We need the posts that hold two horizontal plates apart inside a robot's tower. Four stand at x ±110, y ±55 mm from the tower's axis. The lower plate's top face and the upper plate's underside are 247 mm apart. Both plates are 4 mm thick, with 6.6 mm holes on the post axes for M6 × 16 button screws.

The upper plate carries a goods bay, its door and a 10 kg payload. People also lean on the tower: take 100 N sideways, 390 mm above the upper plate. Cables run up beside the posts and are tied to them. Dry indoor space, hidden behind covers. Yearly need: 12,000.

A length of standard 20 × 20 mm slotted aluminium profile does this with two saw cuts and two threads. Its 5 mm core bore is already the tapping size for M6, so each end is tapped 16 mm deep without drilling. The screws reach 12 mm in, past the 4 mm plate.

The sideways push is what loads the joint. At the lower plate it makes 100 N × 637 mm = 64 N m. Shared by two pairs of posts 110 mm apart, that is about 290 N of pull per post. The 25 N of shear on each post pries at its seat with another 25 × 124 / 10 = 310 N, so an M6 screw sees about 30 MPa. The square ends give each plate a 20 mm wide seat, which keeps the frame from racking.

Length is 247 mm, and all four must match, since they set the upper plate level. The rounded outer corners are kind to the tied cables.

The part in CadQuery (millimetres):

```python
"""Upright."""

import cadquery as cq

PLATE_T = 4
POST_THREAD = 16
TOWER_Z = 335
BAY_Z = 586
TOWER_TOP = TOWER_Z + PLATE_T
PROFILE, PROFILE_BORE, PROFILE_SLOT = 20, 5, 6.2  # 20 x 20 slotted profile


def profile_bar(length):
    face, mouth = PROFILE / 2, PROFILE_SLOT / 2
    half = [(face, mouth), (face - 1.8, mouth), (face - 1.8, 5.5), (face - 3.3, 5.5), (4.2, mouth)]
    slot = cq.Workplane("XY").polyline(half + [(x, -y) for x, y in half[::-1]]).close().extrude(length)
    bar = cq.Workplane("XY").rect(PROFILE, PROFILE).extrude(length).edges("|Z").fillet(1.5)
    for angle in (0, 90, 180, 270):
        bar = bar.cut(slot.rotate((0, 0, 0), (0, 0, 1), angle))
    return bar.cut(cq.Workplane("XY").circle(PROFILE_BORE / 2).extrude(length))


length = BAY_Z - TOWER_TOP

thread = cq.Workplane("XY").circle(3).extrude(POST_THREAD)

result = (
    profile_bar(length)
    .cut(thread)
    .cut(thread.translate((0, 0, length - POST_THREAD)))
)
```
